Behind a window in a chiller's 1.2 mm steel rear panel, this part carries the mains inlet and two signal sockets, and keeps any pull on their wires off the soldered joints. The window is 109 wide and 35.5 high; from its lower left corner, seen from outside, the inlet sits at 80.5, 18 (body 32.6 x 24.6, M3 screws 42 apart), a 9-way D-sub at 21, 28 (body 19.3 x 10.7, screws 25 apart) and a 15-way one at 21, 9 (body 27.6 x 10.7, screws 33.3 apart). Three bundles, two of them fan leads that enter at 9.5, −29, need snap-in tie mounts for 4.8 holes, 75 to 85 behind the panel. Indoors, dry, 1,500 a year; a water fitting's flange ends 14 below the window. The panel also has a 4.5 hole at 83.5, −6.5, behind which the plate needs a 3.2 one.

The sockets need a flat seat just behind the window, and the ties need a face far behind it. One folded sheet gives both: 1.52 mm galvanised steel, laser-cut, with one bend. No tool has to be made for it.

The plate laps the panel by 12 below the window, 9 on the left and 6 above. The spot welds, about 5 across, go in a row below; the strip above is too narrow for them, and on the left the wing crowds the electrode. The plate stays 2 clear of the water fitting. Set behind the panel, it sinks the D-subs' 1 mm flanges into the window's depth.

The cutouts leave 0.2 round each body, and all socket screws pass 3.2 holes.

The wing stands 90 into the case, left of the sockets, so that the fan leads pass it on their way. Its three 4.8 holes lie 77 to 81 behind the panel's inner face, at three heights, one for each bundle. Wires tied there can be pulled without loading the solder cups.

CAD program (CadQuery, mm):

```python
"""Socket plate, in the chiller's coordinates.

Seen from outside, the window's lower left corner lies at x = 99.5, z = 257;
y runs inward from the rear panel's outer face.
"""

import cadquery as cq

SIDES = (1, -1)
T = 1.21
T_BASE = 1.52
BEND = 1.5
K_BASE = BEND + T_BASE
SOCKET_WINDOW = ((99.5, 257), (208.5, 292.5))
MAINS = (180, 275)
DSUB_9, DSUB_15 = (120.5, 285), (120.5, 266)
DSUB_SCREWS = {9: 25, 15: 33.3}  # IEC 60807 shells E and A
MAINS_SCREWS = 42
MOUNT_HOLE = 4.8
X_SOCKET_WING, SOCKET_WING = SOCKET_WINDOW[0][0] - 12, 90  # the socket plate's wing takes the pull off the solder cups

JACK_SCREWS = [(x + s * DSUB_SCREWS[n] / 2, z) for n, (x, z) in ((9, DSUB_9), (15, DSUB_15)) for s in SIDES]
POSTS = [(MAINS[0] + s * MAINS_SCREWS / 2, MAINS[1]) for s in SIDES]
TIE_MOUNTS = [(82, 286), (78, 266), (82, 252)]  # y and z on the wing


def pierce(places, d):
    """Round cutters through the plate, at the product's x and z."""
    return cq.Workplane("XZ").pushPoints(places).circle(d / 2).extrude(-(T + K_BASE))


def window(place, wide, high):
    """A rectangular cutter through the plate, at the product's x and z."""
    return cq.Workplane("XZ").center(*place).rect(wide, high).extrude(-(T + K_BASE))


(_, z0), (x1, z1) = SOCKET_WINDOW
width = x1 + 3 - X_SOCKET_WING

# plate, bend and wing in one section
part = (
    cq.Workplane("XY", origin=(X_SOCKET_WING, T, z0 - 12))
    .moveTo(width, 0)
    .lineTo(width, T_BASE)
    .lineTo(K_BASE, T_BASE)
    .tangentArcPoint((T_BASE, K_BASE), relative=False)
    .lineTo(T_BASE, SOCKET_WING)
    .lineTo(0, SOCKET_WING)
    .lineTo(0, K_BASE)
    .tangentArcPoint((K_BASE, 0), relative=False)
    .close()
    .extrude(z1 + 6 - (z0 - 12))
)

# tie holder holes in the wing
part = part.cut(
    cq.Workplane("YZ", origin=(X_SOCKET_WING, 0, 0))
    .pushPoints(TIE_MOUNTS)
    .circle(MOUNT_HOLE / 2)
    .extrude(K_BASE)
)

# sockets and their screws, and the hole behind the panel's 4.5 one
part = part.cut(window(MAINS, 33, 25))
for n, xz in ((9, DSUB_9), (15, DSUB_15)):
    part = part.cut(window(xz, DSUB_SCREWS[n] - 5.3, 11.1))
part = part.cut(pierce(JACK_SCREWS + POSTS + [(183, 250.5)], 3.2))

result = part
```
